We need the piece that holds a quadcopter's four arms from below, against a plate above them. Datum: frame centre, x right, y forward. The arm roots are flat, 14.5 mm wide, and point outward 31.2 degrees off the x axis. Each has two 3.05 mm holes, at (±16, ±31.25) and (±6.16, ±25.30), for M3 screws that come up from below with 5.7 mm heads. The motor is 82.1 mm beyond the outer screw and must stay within 3 mm of its place, even with 2.87 mm screw threads.

Board screws must stay reachable from below: 4 mm heads at (±10, ±10) and 5.7 mm heads at (±15.25, ±15.25). A crash pushes a motor up or down with 150 N; at worst the arm presses down with about 1,220 N near its outer screw. Outdoor use, and every gram counts. Our router leaves 1 mm inside corners. 3,000 a year.

One plate under all four roots holds the arms true to each other, which separate pads would not. I rout it from 2 mm carbon-epoxy laminate, which is light and needs no forming.

The holes decide the motor's position. With 3.2 mm holes here and the thinnest screws, a motor could wander 3.9 mm. At 3.05 mm it wanders 2.8 mm, inside the limit if the holes are cut to size. A 0.3 mm lead-in on the underside helps the screws enter. In a crash, the screw head bears on about 15 mm² round that lead-in, so 1,220 N gives 81 MPa.

The outline is an X. Each lobe is as wide as the root and runs 13 mm past the outer screw, to support the arm where it leaves the joint. The waist is 15 mm wide, which leaves about 0.5 mm beside the 4 mm board screw heads. Radii of 12 mm lead from the waist into the lobes and round the forks at front and rear.

The part in build123d (millimetres):

```python
"""Clamp plate. An X under the four roots; its narrow waist leaves the screws of both stack patterns free."""

import math
from build123d import *

MOTOR_X, MOTOR_Y = 172.5 / 2, 147.5 / 2
POST_X, POST_Y = 32 / 2, 62.5 / 2  # the four outer screws, each on an arm's centre line
ARM_ANGLE = math.degrees(math.atan2(MOTOR_Y - POST_Y, MOTOR_X - POST_X))
ARM_SCREW_PITCH = 11.5  # from the outer screw inward to the inner one
PLATE_T = 2
ARM_SCREW_HOLE = 3.05
LEAD_IN = 0.3
CORNER_R = 1  # the smallest corner; inside, it is the cutter's radius
ROOT_W = 14.5
LOBE_SHOULDER, LOBE_POINT, LOBE_TIP_R = 7.5, 15, 4.5
CLAMP_WAIST_W, CLAMP_WAIST_R, CLAMP_FORK_R = 15, 12, 12


def tan(degrees):
    return math.tan(math.radians(degrees))


def on_arm(along, across=0):
    """A point of the front right arm in the frame's plan: from its outer screw toward the motor, and across toward the nose."""
    point = Vector(along, across).rotate(Axis.Z, ARM_ANGLE)
    return POST_X + point.X, POST_Y + point.Y


def arm_edge_at(x, across):
    """Where an edge of the front right arm crosses a line along the frame."""
    x0, y0 = on_arm(0, across)
    return x, y0 + (x - x0) * tan(ARM_ANGLE)


CORNERS = ((1, 1), (-1, 1), (-1, -1), (1, -1))
OUTER_SCREWS = [(i * POST_X, j * POST_Y) for i, j in CORNERS]
INNER_SCREWS = [(i * on_arm(-ARM_SCREW_PITCH)[0], j * on_arm(-ARM_SCREW_PITCH)[1]) for i, j in CORNERS]
LOBE = [(*on_arm(LOBE_SHOULDER, -ROOT_W / 2), CORNER_R), (*on_arm(LOBE_POINT), LOBE_TIP_R), (*on_arm(LOBE_SHOULDER, ROOT_W / 2), CORNER_R)]


def flip_x(corners):
    """The same corners on the left side, in the order that continues the outline."""
    return [(-x, y, r) for x, y, r in reversed(corners)]


def flip_y(corners):
    """The same corners across the x axis, in the order that continues the outline."""
    return [(x, -y, r) for x, y, r in reversed(corners)]


def outline(corners):
    """A sketch through corners (x, y, radius), anticlockwise."""
    with BuildSketch(mode=Mode.PRIVATE) as shape:
        with BuildLine():
            FilletPolyline(*[(x, y) for x, y, _ in corners], radius=[r for _, _, r in corners], close=True)
        make_face()
    return shape.sketch


def underside(places):
    """Places for holes that are drilled up from a plate's underside."""
    return [Location((x, y, 0), (180, 0, 0)) for x, y in places]


quarter = [(*arm_edge_at(CLAMP_WAIST_W / 2, -ROOT_W / 2), CLAMP_WAIST_R), *LOBE]
half = [*quarter, (*arm_edge_at(0, ROOT_W / 2), CLAMP_FORK_R), *flip_x(quarter)]
blank = outline(half + flip_y(half))
with BuildPart() as plate:
    extrude(blank, amount=PLATE_T)
    with Locations(*underside(OUTER_SCREWS + INNER_SCREWS)):
        CounterSinkHole(ARM_SCREW_HOLE / 2, ARM_SCREW_HOLE / 2 + LEAD_IN, counter_sink_angle=90)

result = plate.part
```
